The plastic control head on our truck's tiller is held to the aluminium arm by two M5 screws through its floor. The floor is 4 mm of PC-ABS, and each screw is tightened to about 2 kN. Under bare screw heads, 8.5 mm in diameter, the plastic would creep and the head would work loose.

I'd like something between heads and floor. Take the joint between the head's front and back shells as datum. The screws sit 12 mm behind it, 56 mm apart. The floor inside is about 90 mm wide and runs about 30 mm back, with well-rounded rear corners. A 16 mm cable hole is centred on the joint line, midway between the screws. The part goes in from the open front. One per truck, 200 a year.

Bare heads would press on 33 mm² each, about 60 MPa, more than PC-ABS can bear for long. One plate under both screws spreads 4 kN over some 1,690 mm²: 2.4 MPa on average.

It is 78 mm wide and runs from 2 to 26 mm behind the joint, which uses most of the floor but stays clear of the front shell. The rear corners are rounded to 7 mm to fit the shell. A notch 16 mm wide, 9 mm back from the joint at its deepest, keeps the cable hole open.

The rear edge lies 14 mm from the screws. At that pressure a 4 mm plate sees about 90 MPa along the line of the screws, well within mild steel. Midway between the screws it gives a little and presses less. Laser cutting makes the outline and both 5.5 mm holes in one go, and zinc plating is enough inside the head.

CAD program (CadQuery, mm):

```python
"""Head clamp."""

import cadquery as cq

CLAMP_T = 4
SIDES = (-1, 1)

HEAD_SCREWS = [(s * 28, -12) for s in SIDES]

notch = (
    cq.Workplane("XY")
    .center(0, -5.5)
    .rect(16, 7)
    .extrude(CLAMP_T)
    .edges("|Z and <Y")
    .fillet(4)
)

# spreads the pull of the head's screws over the shell's floor; y = 0 is the joint between the shells, and minus y lies behind it
plate = (
    cq.Workplane("XY")
    .center(0, -14)
    .rect(78, 24)
    .extrude(CLAMP_T)
    .edges("|Z and <Y")
    .fillet(7)
    .edges("|Z and >Y")
    .fillet(2)
    .cut(notch)
    .faces(">Z")
    .workplane(origin=(0, 0, 0))
    .pushPoints(HEAD_SCREWS)
    .hole(5.5)
)

result = plate
```
